By hand and without tools, this screw has to lock a sliding wing joiner, both along its length and against rattling. It turns in an M5 brass insert 6 mm long, whose top is flush with the seat. The joiner is a tube with a 1.5 mm wall; its top lies 9.2 mm below the seat, and it has a 3.2 mm hole there with a 90° countersink 4 mm wide. At the two wing roots the head has to fit a recess 8.6 mm in diameter, with open air above; the third screw stands on a flat saddle in the fuselage, with about 19 mm from its seat to the closed hatch. Rotors shake the joint at about 60 Hz, and the screw must not work loose. It stays outdoors and is undone at every transport. An aircraft has three, which makes 120 a year.

One screw does two jobs here, so its tip has two parts. A dog point 3 mm in diameter enters the 3.2 mm hole and finds the joiner's place. The 45° cone behind it then bears in the countersink and presses the joiner down, which takes out the play.

An O-ring of 4 × 2 mm under the head keeps the screw from turning. It sits round the 1.6 mm run-out groove, and the head squeezes it to 1.5 mm. That puts the head 10.7 mm above the joiner. The cone runs from 10.2 to 11.2 mm below the head, so it meets the countersink's 4 mm rim just as the ring is squeezed. The dog reaches on to 15 mm, well through the wall.

The knurled head is 8 mm across, to fit the recess, and 9.5 mm tall for two fingers. On the squeezed ring it reaches 11 mm above the seat, which leaves about 8 mm under the hatch. Everything is round, so it is turned from 303 stainless bar, which resists the weather and cuts cleanly.

The model, in build123d:

```python
"""Wing clamp screw. z = 0 is the underside of the head, 1.5 mm above the seat once tightened; the tip points toward -Z."""

import functools
import math
from dataclasses import dataclass
from build123d import *

SLIDE = 0.4  # play of a drawn tube in a sleeve or a printed bore, on the diameter
SKIRT = 3  # the forming tools run this far past the parting
ROOT_X = 186
TRAIL_T = 2.2
TIP_DRAFT, TIP_BEVEL = 3, 2.5
MAIN_AT = (102, 13.3)
MAIN_JOINER = (32, 1.5)
LOCK_HEAD = (8, 9.5)
CLAMP_D = 5
CLAMP_PITCH = 0.8
CLAMP_L = 15
CLAMP_DOG = 3
CLAMP_SINK = 4
LOCK_RING_GAP = 1.5
BOOM_X = 654
PYLON_W = 46
LOW = (Align.CENTER, Align.CENTER, Align.MIN)


def spline(points):
    return Edge.make_spline(points, parameters=list(range(len(points))))


def lines(*corners):
    return [Edge.make_line(a, b) for a, b in zip(corners, corners[1:])]


@dataclass(frozen=True)
class Panel:
    """A flying surface in its own frame: X span, Y chord, Z up from the chord plane. NACA four-digit sections; it tapers from the root, or from the kink."""
    root: float
    tip: float
    lead: tuple
    trail: tuple
    thick: float
    camber: float
    corner: float
    rake: float = 0
    kink: float = 0

    def edges(self, x):
        f = max(x - self.kink, 0) / (self.tip - self.kink) if self.kink else (x - self.root) / (self.tip - self.root)
        return [a + f * (b - a) for a, b in (self.lead, self.trail)]

    def point(self, x, u, inset=0.0):
        """u runs from the lower trailing edge (-1) round the nose (0) to the upper one (1)."""
        y0, y1 = self.edges(x)

        def on(u):
            s, way = u * u, math.copysign(1, u)
            half = 5 * self.thick * (0.2969 * abs(u) - 0.126 * s - 0.3516 * s**2 + 0.2843 * s**3 - 0.1036 * s**4)
            mean = self.camber * ((0.8 * s - s * s) / 0.16 if s < 0.4 else (0.2 + 0.8 * s - s * s) / 0.36)
            return Vector(x, y0 + s * (y1 - y0), (mean + way * half) * (y1 - y0) + way * s * TRAIL_T / 2)
        along = (on(u + 1e-4) - on(u - 1e-4)).normalized()
        return on(u) + Vector(0, along.Z, -along.Y) * inset

    def height(self, x, y, side, inset=0.0):
        y0, y1 = self.edges(x)
        return self.point(x, side * math.sqrt((y - y0) / (y1 - y0))).Z - side * inset

    def section(self, x, inset=0.0):
        points = [self.point(x, k / 14, inset) for k in range(-14, 15)]
        return Wire([spline(points), *lines(points[-1], points[0])])

    def profile(self, x, inset=0.0):
        """The section laid flat: chord along X, height along Y."""
        return Plane.YZ.offset(x).to_local_coords(Face(self.section(x, inset)))

    def core(self, x, inset, y0, y1):
        """The part of the profile between two chord stations, under a thicker wall."""
        top, bottom = ([Vector(y, self.height(x, y, side, inset)) for y in (y0 + (y1 - y0) * (k / 10)**1.5 for k in range(11))] for side in (1, -1))
        return Face(Wire([spline(bottom), *lines(bottom[-1], top[-1]), spline(top[::-1]), *lines(top[0], bottom[0])]))

    def half_section(self, x, side, inset):
        points = [self.point(x, side * k / 14, inset) for k in range(15)]
        floor = -side * SKIRT * bool(inset)
        points[0] = Vector(x, points[0].Y - 0.1 * bool(inset), floor)
        points[-1] += Vector(0, -inset - 0.1, 0) if inset else Vector(0, -0.8, 0.1 * side)
        edge = [Vector(x, points[-1].Y + 0.15, floor)] if inset else [points[-1] + Vector(0, 0.7, -0.8 * side), Vector(x, points[-1].Y + 0.7, 0)]
        return Wire([spline(points), *lines(points[-1], *edge, points[0])])

    @functools.cache
    def half(self, side, x0, x1, inset=0.0):
        """What lies on one side of the chord plane; with inset, the room under the skin. The tip is cut flat, with a round front corner and a bevelled edge."""
        past = 20 * bool(inset)
        stations = [x0 - past, *[self.kink] * (x0 - past < self.kink < x1), x1 + (past if x1 < self.tip else 30)]
        blank = Solid.make_loft([self.half_section(x, side, inset) for x in stations], True)
        if x1 < self.tip:
            return blank
        (a, b), x = self.edges(self.tip), self.tip
        with BuildSketch(Plane.XY.offset(-side * 5), mode=Mode.PRIVATE) as plan:
            Polygon((x0 - 60, self.edges(x0 - 60)[0] - 4), (x + 0.3, a - 4), (x + 0.3 - self.rake * (b - a + 64), b + 60), (x0 - 60, b + 160), align=None)
            fillet(plan.vertices().sort_by_distance((x, a, 0))[0], self.corner)
            arc = plan.edges().filter_by(GeomType.CIRCLE)[0]
            if inset:
                offset(amount=-inset, kind=Kind.INTERSECTION)
        face = plan.sketch.face() if side > 0 else -plan.sketch.face()
        return (blank & Solid.extrude_taper(face, (0, 0, side * 50), TIP_DRAFT)).cut(self.bevel(arc, side, inset)).solid()

    def bevel(self, arc, side, inset):
        """What is taken off the edge between a face and the tip."""
        rim = [(p, (p - arc.arc_center).normalized()) for p in sorted((arc @ (k / 6) for k in range(7)), key=lambda p: p.Y)]
        (last, out), up, wires = rim[-1], Vector(0, 0, side), []
        rim += [(last + Vector(-self.rake, 1) * (self.edges(self.tip)[1] + 6 - last.Y) * k / 12, out) for k in range(1, 13)]
        for p, out in rim:
            high = 0
            for _ in range(4):
                q = p - out * (TIP_BEVEL + (high + 5) * math.tan(math.radians(TIP_DRAFT)))
                y0, y1 = self.edges(q.X)
                high = side * self.height(q.X, min(max(q.Y, y0 + 6), y1), side)
            start = Vector(q.X, q.Y, side * high) - (out + up) * inset * 0.7
            wires.append(Wire.make_polygon([start - (out - up) * 3, start + (out - up) * 6, start + out * 6 + up * 3]))
        return Solid.make_loft(wires, True)


WING = Panel(ROOT_X, 1600, (0, 0), (396, 330), 0.125, 0.04, 90, kink=BOOM_X + PYLON_W / 2)
MAIN_JOINER_AT = (MAIN_AT[0], MAIN_AT[1] - SLIDE / 2)  # on the floor of its bores
CLAMP_SEAT = round(WING.height(ROOT_X, MAIN_AT[0], 1, 0.4), 1)
CLAMP_THREAD = round(CLAMP_SEAT + LOCK_RING_GAP - MAIN_JOINER_AT[1] - MAIN_JOINER[0] / 2 - (CLAMP_D - CLAMP_SINK) / 2, 1)
CLAMP_CONE = CLAMP_THREAD + (CLAMP_D - CLAMP_DOG) / 2


@functools.cache
def make_wing_clamp_screw():
    core, groove, dog = CLAMP_D / 2 - 0.7 * CLAMP_PITCH, 2 * CLAMP_PITCH, CLAMP_DOG / 2
    with BuildPart() as screw:
        Cylinder(LOCK_HEAD[0] / 2, LOCK_HEAD[1], align=LOW)  # knurled
        chamfer(screw.edges().filter_by(GeomType.CIRCLE).sort_by(Axis.Z)[-1], 0.8)
        with BuildSketch(Plane.XZ):
            Polygon((0, 0), (0, -CLAMP_L), (dog - 0.7, -CLAMP_L), (dog, 0.7 - CLAMP_L), (dog, -CLAMP_CONE), (CLAMP_D / 2, -CLAMP_THREAD), (CLAMP_D / 2, -groove), (core, -groove), (core, 0), align=None)
        revolve(axis=Axis.Z)
    return screw.part


result = make_wing_clamp_screw()
```
